This is the body of a fanless servo motor: it holds the wound stator, carries its heat away and joins the two end pieces. Datum: front face and shaft axis, seen from the front, y up.

- Stator ring: steel, 80.15 mm across, 76.3 long, front end 29 behind the datum. Held against 11.1 N m up to 110 °C; inserted from the rear. A 2.6 wide notch at the bottom, down to radius 38.45, sets its angle, 102 behind the datum.
- End faces 129.5 apart.
- Front spigot 78.99 × 6.5, O-ring sealed; M5 screws at (−24.5, 39.7) and its quarter turns; 3 mm dowel at (−17, −41.5).
- Rear spigot 79.99 × 6.5, O-ring sealed; M4 at (±40, 24), (±24, −40); M3 at (±21.5, 37.3), (±37.3, −21.5); dowels at (±14, 41.5).
- Four M6 screws with 10 mm heads pass outside, at (±35.4, ±35.4).
- Within 105 mm square; washed down.
- 12,000 a year.

Everything along the body is the same section, so I extrude it in 6063-T6, saw it and bore it. A casting this long would need draft that eats the wall. The section is 89.4 mm square with a notch at each corner for the M6 heads. The wall behind the notch is 4.0 mm, and a 10 mm head clears by 0.8 mm.

The bore is 80 mm, so the stator is 0.15 mm tight. At 180 °C the housing opens by 0.30 mm and the ring drops in. At 110 °C about 0.07 mm of grip is left. The front 29 mm is bored to 79, which leaves a 0.5 mm shoulder as a stop. A relief 1.5 wide and 0.2 deep lets the ring's sharp edge seat flat.

A 2.48 mm hole through the flat underside takes a pressed pin for the notch. Both bore mouths have a lead-in for the O-rings. The threads are blind: 14 mm deep for M5, 11 for M4 and 8.5 for M3. Shallow grooves run along the sides.

The part in CadQuery (millimetres):

```python
"""Housing."""

import math
import cadquery as cq

HALF = 44.7
ROUND_EDGE, ROUND_EDGE_R, SHARP_EDGE, SHARP_EDGE_R, NOTCH_R = 29.5, 4, 28.3, 1, 7.5
GROOVE_FROM, GROOVE_ROOT, GROOVE_TO, GROOVE_DEPTH, GROOVE_R = 10, 16.7, 19.4, 2, 0.5
FLANGE_T = 10
HOUSING_L = 129.5
LEAD_IN = 0.5
DRILL_POINT = 0.3
PITCH = {2.5: 0.45, 3: 0.5, 4: 0.7, 5: 0.8}
FRONT_SCREW = (-24.5, 39.7)
FRONT_BORE = 79
STATOR_BORE = 80
MOUTH_L = 1.4
DOWEL_D = 3
DOWEL_TIGHT = 2.98
FRONT_DOWEL, REAR_DOWEL, FRONT_DOWEL_IN, REAR_DOWEL_IN = (-17, -41.5), (14, 41.5), 7, 5
STATOR_PIN_L = 6
STATOR_PIN_TIGHT = 2.48
STATOR_PIN_X = -112
PLATE_SCREW = (21.5, 37.3)
HOUSING_TAPS = {5: (14, 18), 4: (11, 14.5), 3: (8.5, 11.5)}  # thread and drill depth
COVER_SCREW = (40, 24)
CORE_FRONT = -39
RELIEF_W, RELIEF_DEPTH = 1.5, 0.2


def turned(point, degrees):
    """A point, or a corner with its radius, turned about the axis."""
    c, s = math.cos(math.radians(degrees)), math.sin(math.radians(degrees))
    return (point[0] * c - point[1] * s, point[0] * s + point[1] * c, *point[2:])


def pinwheel(points):
    return [turned(p, a) for a in (0, 90, 180, 270) for p in points]


def mirrored(points):
    return [(-x, *rest) for x, *rest in points[::-1]]


def bends(corners):
    """For each corner (x, y, radius): the start, middle and end of its arc."""
    found = []
    for before, (x, y, r), after in zip(corners[-1:] + corners, corners, corners[1:] + corners[:1]):
        tip = cq.Vector(x, y)
        a, b = (cq.Vector(*before[:2]) - tip).normalized(), (cq.Vector(*after[:2]) - tip).normalized()
        half = a.getAngle(b) / 2
        found.append((tip + a * (r / math.tan(half)), tip + (a + b).normalized() * (r / math.sin(half) - r), tip + b * (r / math.tan(half))))
    return found


def outline(corners):
    """The closed wire through a list of rounded corners."""
    found = bends(corners)
    wire = cq.Workplane("XY").moveTo(found[-1][-1].x, found[-1][-1].y)
    for start, middle, end in found:
        wire = wire.lineTo(start.x, start.y).threePointArc((middle.x, middle.y), (end.x, end.y))
    return wire.close()


def revolved(corners):
    """Corners (radius, z), revolved about Z."""
    return cq.Workplane("XZ").polyline(corners).close().revolve(360, (0, 0, 0), (0, 1, 0))


def oblong(x0, x1, y0, y1):
    return [(x0, y0), (x1, y0), (x1, y1), (x0, y1)]


def blind_hole(d, depth, drill, drill_depth):
    """A tapped or reamed hole from z = 0 down, with the drill's run-on and point."""
    steps = [(0, 0), (d / 2, 0), (d / 2, -depth), (drill / 2, -depth), (drill / 2, -drill_depth), (0, -drill_depth - DRILL_POINT * drill)]
    return revolved(steps)


def tapped(d, depth, drill_depth):
    return blind_hole(d, depth, d - PITCH[d], drill_depth)


def dowel_hole(depth):
    """Reamed for a pressed dowel."""
    return blind_hole(DOWEL_TIGHT, depth + 0.5, DOWEL_D - 0.2, depth + 1.2)


def placed(hole, places, z=0):
    """Copies of a hole at the given places, at height z."""
    return cq.Workplane("XY", origin=(0, 0, z)).pushPoints(places).eachpoint(lambda loc: hole.val().moved(loc), True)


NOTCH = [(-ROUND_EDGE, HALF, ROUND_EDGE_R), (-ROUND_EDGE, SHARP_EDGE, NOTCH_R), (-HALF, SHARP_EDGE, SHARP_EDGE_R)]
GROOVE = [(-HALF, GROOVE_TO, GROOVE_R), (GROOVE_DEPTH - HALF, GROOVE_ROOT, GROOVE_R), (-HALF, GROOVE_FROM, GROOVE_R)]
HALF_PROFILE = NOTCH + GROOVE + [(x, -y, r) for x, y, r in GROOVE[::-1]] + [turned(c, 90) for c in NOTCH]
PROFILE = HALF_PROFILE + [turned(c, 180) for c in HALF_PROFILE]
FRONT_SCREWS = pinwheel([FRONT_SCREW])
COVER_SCREWS = [COVER_SCREW, *mirrored([COVER_SCREW]), turned(COVER_SCREW, -90), *mirrored([turned(COVER_SCREW, -90)])]
PLATE_SCREWS = [PLATE_SCREW, *mirrored([PLATE_SCREW]), turned(PLATE_SCREW, -90), *mirrored([turned(PLATE_SCREW, -90)])]
REAR_DOWELS = [REAR_DOWEL, *mirrored([REAR_DOWEL])]
HOUSING_BORE = [(STATOR_BORE / 2 + LEAD_IN, -HOUSING_L), (STATOR_BORE / 2, MOUTH_L - HOUSING_L), (STATOR_BORE / 2, CORE_FRONT + FLANGE_T), (FRONT_BORE / 2, CORE_FRONT + FLANGE_T),
                (FRONT_BORE / 2, -MOUTH_L), (FRONT_BORE / 2 + LEAD_IN, 0)]
HOUSING_RELIEF = (STATOR_BORE / 2 + RELIEF_DEPTH, CORE_FRONT + FLANGE_T - RELIEF_W, CORE_FRONT + FLANGE_T)  # the stator's sharp edge seats flat on the shoulder

housing = (
    outline(PROFILE)
    .extrude(-HOUSING_L)
    .cut(revolved(HOUSING_BORE + [(0, 0), (0, -HOUSING_L)]))
    .cut(revolved(oblong(0, *HOUSING_RELIEF)))
    .cut(placed(tapped(5, *HOUSING_TAPS[5]), FRONT_SCREWS))
    .cut(placed(dowel_hole(FRONT_DOWEL_IN), [FRONT_DOWEL]))
)
for places, hole in ((COVER_SCREWS, tapped(4, *HOUSING_TAPS[4])), (PLATE_SCREWS, tapped(3, *HOUSING_TAPS[3])), (REAR_DOWELS, dowel_hole(REAR_DOWEL_IN))):
    housing = housing.cut(placed(hole.rotate((0, 0, 0), (1, 0, 0), 180), places, -HOUSING_L))

stator_pin = cq.Workplane("XZ", origin=(0, -HALF, STATOR_PIN_X + FLANGE_T)).circle(STATOR_PIN_TIGHT / 2).extrude(-STATOR_PIN_L)
housing = housing.cut(stator_pin)

result = housing
```
